Seals the lid of a tray in which disinfectant is turned into mist, so that no fog reaches the electronics beside it. The tray's mouth measures 237.2 x 97.2 mm with corners of radius 22.6, and its flat flange reaches 14.4 mm outward from there. Stops 7 mm in diameter hold the lid 2.6 mm above the flange; they surround ten screws, at y ±58 on the long sides and x ±128 at the ends, from the mouth's centre. The lid is a slightly flexible moulding, opened for cleaning, and a fan puts at most 200 Pa inside. The yearly need is 1,200.

With 200 Pa inside, the seal needs to follow an uneven lid far more than to resist pressure. I choose soft closed-cell silicone sponge: it takes up no liquid, stands the disinfectant, and presses so lightly that the lid hardly bows between its screws.

The sheet is 4 mm thick. The stops close it to 2.6 mm, a squeeze of 35 %, whatever the torque on the screws.

The ring is 5 mm wide and starts at the mouth's edge, so no ledge is left where liquid could stand. Its outside, 247.2 x 107.2 mm, ends just under 1 mm before the stops. The seal therefore runs unbroken inside all ten screws and needs no holes. A steel-rule die cuts it in one stroke from sheet, without a joint that could open.

CAD program (build123d, mm):

```python
"""Gasket."""

from build123d import *

TRAY_L = 242
TRAY_W = 102
TRAY_R = 25
TRAY_WALL = 2.4
GASKET_T = 4
GASKET_W = 5


def plate(width, height, radius, at=(0, 0)):
    with BuildSketch() as sketch:
        with Locations(at):
            RectangleRounded(width, height, radius)
    return sketch.sketch


def tray_plan(grow):
    return plate(TRAY_L + 2 * grow, TRAY_W + 2 * grow, TRAY_R + grow)


with BuildPart() as gasket:
    extrude(tray_plan(GASKET_W - TRAY_WALL), GASKET_T)
    extrude(tray_plan(-TRAY_WALL), GASKET_T, mode=Mode.SUBTRACT)

result = gasket.part
```
